- Job: the standing axle of a conveyor roller. It also ties two side rails together and sets their spacing.
- Datum: mid-length, on the axis; everything is alike on both sides.
- Bearings: 6003 (17 mm bore, 10 mm wide), from 155 to 165 mm. The inner ring stands still and slides on. It must be kept from moving outward, with room for 0.4 mm of length scatter.
- Rails: 2.66 mm webs, inner faces at 185 mm. Each has a 12.5 mm D-hole with its flat 4.75 mm below the axis.
- Nuts: M12 flange nuts, 12 mm high, tightened to 35 N m. They must not load the bearings or turn the shaft.
- Load: 441 N at each bearing.
- Coolant is present. 20,000 are needed a year.

Clamping force and bearing fit have to be kept apart, so the shaft has a shoulder at each web. It starts as 17.2 mm bright C45 bar, and only the parts towards its ends are worked.

- The shoulders lie 370 mm apart. At 35 N m a nut pulls about 35/(0.2 × 0.012) = 14.6 kN, roughly 160 N/mm² on the shoulder, and none of it reaches the bearings.
- The seats are ground to 16.97 mm from 152 mm outward. After zinc plating the inner ring still slides on.
- A 16.2 × 1.1 mm circlip groove starts at 165.5 mm, which leaves 0.5 mm of play for the scatter.
- The M12 studs bring the length to 404 mm. A flat 4.5 mm below the axis lies in the D-hole and takes the nut's torque.
- Bending is 441 N × 25 mm = 11 N m, only 23 N/mm² in the ground seat.

The model, in FreeCAD:

```python
"""Shaft. Along z, about its middle. The nuts clamp the webs on its shoulders, so it ties the bed; a rail comes off to change a roller."""

import FreeCAD as App
import Part
from FreeCAD import Vector

WIDTH = 450
LOW_FLANGE = 40
ROLLER_L = 360
BEARING_BORE = 17
BEARING_W = 10
CUP_DEPTH = 25
SHAFT_D, SHAFT_L = 17.2, 404  # bar drawn with grinding stock
SHAFT_SEAT = BEARING_BORE - 0.03  # g6 once plated: the standing inner ring of the 6003 slides
SHAFT_THREAD = 12
SHAFT_TIP = 1.2
SHAFT_LEAD = 0.3
SHAFT_FLAT = 4.5
SHAFT_GROOVE, GROOVE_W = 16.2, 1.1  # DIN 471
END_PLAY = 0.5  # from each bearing to its circlip; tube, cups and grooves scatter by 0.4 in all
WEB_Y = WIDTH / 2 - LOW_FLANGE
BEARING_Y = ROLLER_L / 2 - CUP_DEPTH
SEAT_Y = BEARING_Y - 3  # the ground seat runs out clear of the bearing
GROOVE_Y = BEARING_Y + BEARING_W + END_PLAY

# radius and height along one half of the shaft
profile = [
    (0, 0),
    (SHAFT_D / 2, 0),
    (SHAFT_D / 2, SEAT_Y),
    (SHAFT_SEAT / 2, SEAT_Y),
    (SHAFT_SEAT / 2, GROOVE_Y),
    (SHAFT_GROOVE / 2, GROOVE_Y),
    (SHAFT_GROOVE / 2, GROOVE_Y + GROOVE_W),
    (SHAFT_SEAT / 2, GROOVE_Y + GROOVE_W),
    (SHAFT_SEAT / 2, WEB_Y - SHAFT_LEAD),
    (SHAFT_SEAT / 2 - SHAFT_LEAD, WEB_Y),
    (SHAFT_THREAD / 2, WEB_Y),
    (SHAFT_THREAD / 2, SHAFT_L / 2 - SHAFT_TIP),
    (SHAFT_THREAD / 2 - SHAFT_TIP, SHAFT_L / 2),
    (0, SHAFT_L / 2),
    (0, 0),
]
# drawn on the -y side, so that the flat takes the seam off the thread
wire = Part.makePolygon([Vector(0, -r, z) for r, z in profile])
half = Part.Face(wire).revolve(Vector(0, 0, 0), Vector(0, 0, 1), 360)

flat = Part.makeBox(SHAFT_D, SHAFT_D, SHAFT_L, Vector(-SHAFT_D / 2, -SHAFT_FLAT - SHAFT_D, WEB_Y))
half = half.cut(flat).removeSplitter()

shaft = half.fuse(half.mirror(Vector(0, 0, 0), Vector(0, 0, 1)))

result = shaft
Part.show(result)
```
